Each end of a robot's fixed drive belt is held by a shoe that slides on top of the beam and sets the belt's tension. Heights count from the beam's top. The belt is 30 mm wide and its back lies at 11.4 mm. Under its last 40 mm sits a toothed clamp plate with four M5 threads, 22 mm apart along the belt and 41 mm across. An M8 screw from a fixed anchor pulls the shoe along an axis at 9.6 mm. The shoe must be able to take up 8 mm of belt and give back 6 mm. A rubber buffer over the shoe's front, at most 24 mm of it, leaves 22.5 mm of height. When the carriage overruns to the buffer, it passes over the shoe's rear: its plate lies at 28.5 mm, the 13 mm heads of its screws on the beam's middle line hang down to 20.5 mm, and its rail blocks leave 56 mm between them. The belt pulls with up to 2 kN. With two shoes a robot, the shop makes 600 a year.

I saw this from bright flat bar, 50.8 × 19.05 mm, in S235. The bar's height fits under the buffer with 3.45 mm to spare and under the carriage's screw heads with 1.45 mm, and its width leaves 2.6 mm to the rail block on each side, so only a step has to be milled.

The front 34 mm keeps the full height and stands on the beam. It holds an M8 thread 24 mm deep, enough for the screw's end through the whole adjustment. The thread's axis lies 0.6 mm below the belt's pitch line, so the pull hardly tips the shoe.

The rear 44 mm is cut away up to 11.4 mm and lies on the belt's back. Four 5.5 mm holes let screws draw the clamp plate up against it. Their heads reach up to 24.05 mm, but they sit behind the buffer, to either side of the carriage's screw heads and 4.45 mm under its plate. This tongue is 7.65 mm thick. With 2 kN acting about 5 mm below its middle, it sees some 32 MPa across the screw holes, which is low for this steel. Zinc plating keeps rust off.

The part in build123d (millimetres):

```python
"""Belt shoe."""

import math
from dataclasses import dataclass
from build123d import *

DOWN = (0, 0, -1)
LEFT = (-1, 0, 0)
PITCH = {3: 0.5, 4: 0.7, 5: 0.8, 6: 1, 8: 1.25, 10: 1.5, 16: 2}
CLEAR = {3: 3.4, 4: 4.5, 5: 5.5, 6: 6.6, 8: 9, 10: 11}
BEAM_Z = 345
TUBE_H = 88.9
SKIM = 1.5
BEAM_H = TUBE_H - 2 * SKIM
BEAM_TOP = BEAM_Z + BEAM_H
ANCHOR_X = 1090
SHOE_GAP, SHOE_END, SHOE_L, SHOE_W, SHOE_H, TENSION_Z = 14, 34, 78, 50.8, 19.05, 9.6  # each shoe takes up 8 of belt and gives 6
SHOE_CLAMP_L, SHOE_SCREWS = 40, [(x, y) for x in (-11, 11) for y in (-20.5, 20.5)]  # eight teeth


@dataclass(frozen=True)
class Belt:
    """An HTD belt: back and land from the pitch line, tooth depth, half widths at root and tip."""
    pitch: float
    width: float
    back: float
    land: float
    tooth: float
    root: float
    tip: float

    def radius(self, teeth):
        return teeth * self.pitch / (2 * math.pi)


TRAVERSE_BELT = Belt(5, 30, 1.2, 0.6, 2, 1.6, 0.9)
BELT_Z = BEAM_TOP + 10.2
BELT_TEETH = 416


def facing(point, way, x_dir=None):
    return Plane(point, x_dir=x_dir, z_dir=way).location


def both(width, middle=0):
    return (middle - width / 2, middle + width / 2)


def rounds(points, way, d, length, mode=Mode.ADD):
    with Locations(*[facing(p, way) for p in points]):
        Cylinder(d / 2, length, align=(Align.CENTER, Align.CENTER, Align.MIN), mode=mode)


def holes(points, way, d, depth):
    rounds(points, way, d, depth, Mode.SUBTRACT)


def tapped(points, way, m, depth):
    """Blind threads, drilled four pitches deeper."""
    holes(points, way, m, depth)
    holes(points, way, round(m - PITCH[m], 1), depth + 4 * PITCH[m])


def shape(*corners):
    """A face through corners (x, y) or (x, y, radius)."""
    ends, edges = [], []
    for k, corner in enumerate(corners):
        here = Vector(corner[:2])
        a, b = ((Vector(c[:2]) - here).normalized() for c in (corners[k - 1], corners[(k + 1) % len(corners)]))
        radius, half = corner[2] if len(corner) > 2 else 0, math.radians(a.get_angle(b)) / 2
        reach = radius / math.tan(half)
        ends.append((here + a * reach, here + (a + b).normalized() * radius * (1 / math.sin(half) - 1), here + b * reach))
    for (start, middle, end), (following, _, _) in zip(ends, ends[1:] + ends[:1]):
        if (end - start).length > 1e-6:
            edges.append(Edge.make_three_point_arc(start, middle, end))
        if (following - end).length > 1e-6:
            edges.append(Edge.make_line(end, following))
    return Face(Wire(edges))


def along(face, plane, span, mode=Mode.ADD):
    """Extrudes a face drawn on a plane between two heights above it."""
    extrude(plane.offset(min(span)) * face, amount=abs(span[1] - span[0]), dir=plane.z_dir, mode=mode)


BELT_BACK = BELT_Z + TRAVERSE_BELT.back - BEAM_TOP
SHOE_CLAMP_X = BELT_TEETH * TRAVERSE_BELT.pitch / 2 - SHOE_CLAMP_L / 2 - (ANCHOR_X - SHOE_GAP)

with BuildPart() as shoe:
    along(shape((0, 0), (0, SHOE_H), (-SHOE_L, SHOE_H), (-SHOE_L, BELT_BACK), (-SHOE_END, BELT_BACK), (-SHOE_END, 0)), Plane.XZ, both(SHOE_W))
    tapped([(0, 0, TENSION_Z)], LEFT, 8, 24)
    holes([(SHOE_CLAMP_X + x, y, SHOE_H) for x, y in SHOE_SCREWS], DOWN, CLEAR[5], SHOE_H - BELT_BACK)

result = shoe.part
```
